Background: a lithium-ion pack rides in a box on an exoskeleton wearer's back and must neither rattle nor chafe as the patient walks.

- The pack is 152 × 74 × 47 mm. Its four long edges are rounded by 4 mm.
- It lies in a tray of 153 × 75 mm. From the tray's floor to the lid there are 59 mm.
- One pad goes under the pack and one over it. Both should be the same piece, bonded to the pack.
- Two M5 button heads stand 2.8 mm out of the tray's floor. They are 9.5 mm across and lie 48 mm either side of the middle, 16 mm below it.
- 80 pads a year.

The gap settles the room for the pads: 59 less 47 leaves 12 mm, so each pad has 6 mm. In a sheet of just 6 mm nothing would be squeezed: a pack that is 0.5 mm thin would lie 0.5 mm loose and rattle. So the pad is 8 mm thick, in soft foam, which the closed lid squeezes by a quarter to 6 mm. The two pads give way by 4 mm together, so the foam takes up the pack's tolerance and damps each step. I choose a very soft polyurethane foam, which yields by a quarter under about 1 kPa: over the pad's 103 cm² that is only 10 N, which hardly bows the lid.

The pad is 150 × 70 mm with 4 mm corners. That keeps it within the pack's outline and close to the flat part of its face, so the edge doesn't curl up against the tray.

Two 12 mm holes clear the screw heads. At 2.8 mm high the heads stay well inside the 6 mm of the squeezed pad and can't touch the pack. Over the pack the holes do no harm, so one piece serves both places.

It is a plain flat outline, cut by laser from sheet without any tool.

The part in build123d (millimetres):

```python
"""Battery pad."""

import math
from collections import namedtuple
from itertools import accumulate
from build123d import *

BOX_SCREWS = [(x, y) for x in (-48, 48) for y in (-56, 38)]
BATTERY = (152, 74, 47)
BATTERY_AT = (0, -40)
BATTERY_PAD_T = 8  # soft foam, which the closed lid squeezes to 6


def sin(angle):
    return math.sin(math.radians(angle))


def cos(angle):
    return math.cos(math.radians(angle))


def outline(corners, plane=Plane.XY):
    """A face from corners (x, y) or (x, y, r): r above 0 is a radius, below 0 a chamfer."""
    spots, edges, ends = [Vector(c[0], c[1]) for c in corners], [], []
    for k, corner in enumerate(corners):
        at, r = spots[k], corner[2] if len(corner) > 2 else 0
        back, on = (spots[k - 1] - at).normalized(), (spots[(k + 1) % len(spots)] - at).normalized()
        half = math.radians(back.get_angle(on)) / 2
        run = r / math.tan(half) if r > 0 else -r
        ends.append((at + back * run, at + on * run))
        if r > 0:
            edges.append(Edge.make_three_point_arc(ends[-1][0], at + (back + on).normalized() * (r / math.sin(half) - r), ends[-1][1]))
        elif r < 0:
            edges.append(Edge.make_line(*ends[-1]))
    edges += [Edge.make_line(a[1], b[0]) for a, b in zip(ends, ends[1:] + ends[:1]) if (a[1] - b[0]).length > 1e-6]
    face = Face(Wire(edges))
    return plane * (face if face.normal_at().Z > 0 else -face)


Bend = namedtuple("Bend", "at heading angle radius")
Strip = namedtuple("Strip", "t bends marks")


def k_factor(radius, t):
    return 0.38 if radius <= t else 0.43 if radius <= 3 * t else 0.5


def allowance(angle, radius, t):
    return math.radians(abs(angle)) * (radius + k_factor(radius, t) * t)


def strip(t, *steps):
    """Straight lengths and bends (angle, inner radius) in turn along X; marks are the flat lengths after each."""
    marks = list(accumulate(allowance(*step, t) if isinstance(step, tuple) else step for step in steps))
    return Strip(t, [Bend((marks[k - 1], 0), 0, *step) for k, step in enumerate(steps) if isinstance(step, tuple)], marks)


def bend_moves(t, bends):
    """Where the flat lies before the first bend and after each."""
    places = [Location()]
    for bend in bends:
        line, pivot = Pos(*bend.at) * Rot(0, 0, bend.heading), t + bend.radius if bend.angle > 0 else -bend.radius
        places.append(places[-1] * line * Pos(0, 0, pivot) * Rot(0, -bend.angle, 0) * Pos(-allowance(bend.angle, bend.radius, t), 0, -pivot) * line.inverse())
    return places


def between(faces, x0, x1):
    """What lies of flat faces between two values of X."""
    band = outline([(x0, -2000), (x1, -2000), (x1, 2000), (x0, 2000)])
    return [piece for face in faces for found in face.intersect(band) or [] for piece in found.faces()]


def curled(faces, t, bend):
    """The solids that the flat becomes within one bend, which begins at X = 0."""
    length, up = allowance(bend.angle, bend.radius, t), math.copysign(1, bend.angle)
    pivot, solids = t + bend.radius if up > 0 else -bend.radius, []

    def spot(p, z):
        turn = bend.angle * p.X / length
        return Vector((pivot - z) * sin(turn), p.Y, pivot - (pivot - z) * cos(turn))

    def wall(edge):
        count = 2 + int(edge.length / 4) + 6 * (edge.geom_type != GeomType.LINE)
        rails = [[spot(edge @ (k / count), z) for k in range(count + 1)] for z in (-0.5, t + 0.5)]
        return Face.make_surface_from_curves(*[Edge.make_spline(rail, parameters=list(range(count + 1))) for rail in rails])

    def ring(y0, y1):
        return Solid.revolve(outline([(y0, 0), (y1, 0), (y1, t), (y0, t)], Plane.YZ), abs(bend.angle), Axis((0, 0, pivot), (0, -up, 0)))

    for face in between(faces, -0.5, length + 0.5):
        box = face.bounding_box()
        if abs(face.area - (length + 1) * box.size.Y) < 1e-3:
            solids.append(ring(box.min.Y, box.max.Y))
            continue
        parts = [ring(box.min.Y - 2, box.max.Y + 2)]
        inside = []
        for patch in between([face], 0, length):
            points, triangles = patch.tessellate(0.2)
            a, b, c = max(([points[k] for k in corners] for corners in triangles), key=lambda q: (q[1] - q[0]).cross(q[2] - q[0]).length)
            inside.append(spot((a + b + c) / 3, t / 2))
        edges = [edge for edge in face.edges() if -0.499 < (edge @ 0.5).X < length + 0.499]
        for wire in Wire.combine(edges, 1e-5):
            halves = [e for edge in wire.edges() for e in ([edge.trim(0, 0.5), edge.trim(0.5, 1)] if edge.is_closed else [edge])]
            knife = Shell([wall(edge) for edge in halves])
            parts = [q for part in parts for q in part.split(knife, Keep.ALL) if any(q.is_inside(p) for p in inside)]
        solids += parts
    return solids


def folded(flat, t, bends):
    """A flat blank, with its underside on XY, bent one bend after the other."""
    faces, solids, places = list(flat.faces()), [], bend_moves(t, bends)
    for bend, place in zip(bends, places):
        line = Pos(*bend.at) * Rot(0, 0, bend.heading)
        faces = [line.inverse() * face for face in faces]
        solids += [place * line * solid for solid in [Solid.extrude(face, (0, 0, t)) for face in between(faces, -2000, 0)] + curled(faces, t, bend)]
        faces = [line * face for face in between(faces, allowance(bend.angle, bend.radius, t), 2000)]
    solids += [places[-1] * Solid.extrude(face, (0, 0, t)) for face in faces]
    return solids[0].fuse(*solids[1:], tol=1e-4) if len(solids) > 1 else solids[0]


BATTERY_PAD_FORM = strip(BATTERY_PAD_T, 0)


def flat_battery_pad():
    with BuildSketch() as flat:
        RectangleRounded(BATTERY[0] - 2, BATTERY[1] - 4, 4)
        with Locations(*[(x, y - BATTERY_AT[1]) for x, y in BOX_SCREWS if y < 0]):  # room for the screws' heads
            Circle(6, mode=Mode.SUBTRACT)
    return flat.sketch


def spot(frame, *at):
    return [round(v, 3) for v in (frame * Pos(*at)).position]


flat = flat_battery_pad()
form = BATTERY_PAD_FORM

blank = folded(flat, form.t, form.bends)
with BuildPart() as piece:
    add(blank)

result = piece.part
```
